Where a motor's phase wire meets its flexible lead, we need a bare end on the phase wire. The wire is 0.45 mm copper under its enamel. The lead's strands are twisted round the bare end along its whole length, and the lead is 1.1 mm over its insulation.

The splice lies in the middle of an epoxy block 14 mm long. A sleeve must cover the bare metal and reach 2 mm past it at both ends. Beyond the sleeve, the epoxy must still grip at least 2 mm of the lead's insulation.

Buyers may tug the lead with 20 N. Assume that the epoxy fails and the splice takes all of it. There are three to a motor, 30,000 a year.

The length is the only real choice here. The sleeve's overlap and the epoxy's grip take 4 mm at each end of the 14 mm block, so at most 6 mm may be bare. I take 5 mm, which leaves the epoxy 2.5 mm of insulation to hold.

That is long enough for the joint. Soldered all round, it has π × 0.45 × 5 = 7.1 mm² of surface, so a 20 N tug shears it at under 3 MPa. The wire itself sees 20 / 0.159 = 126 MPa: it may stretch, but it does not break.

The end is the phase's own copper wire, fed straight, cut, stripped and dipped in tin so that solder wets it at once. It stays straight and round, because the lead's strands have to wrap it closely. A hook would hold better before soldering, but it would thicken the splice under its sleeve.

The model, in FreeCAD:

```python
"""Tinned end. The stripped start of a phase, as it lies in its splice."""

import FreeCAD as App
import Part
from FreeCAD import Vector

WIRE = 0.45  # IEC 60317 winding wire, class 155, drawn without its enamel
TINNED_L = 5

end = Part.makeCylinder(WIRE / 2, TINNED_L, Vector(0, -TINNED_L / 2, 0), Vector(0, 1, 0))

result = end
Part.show(result)
```
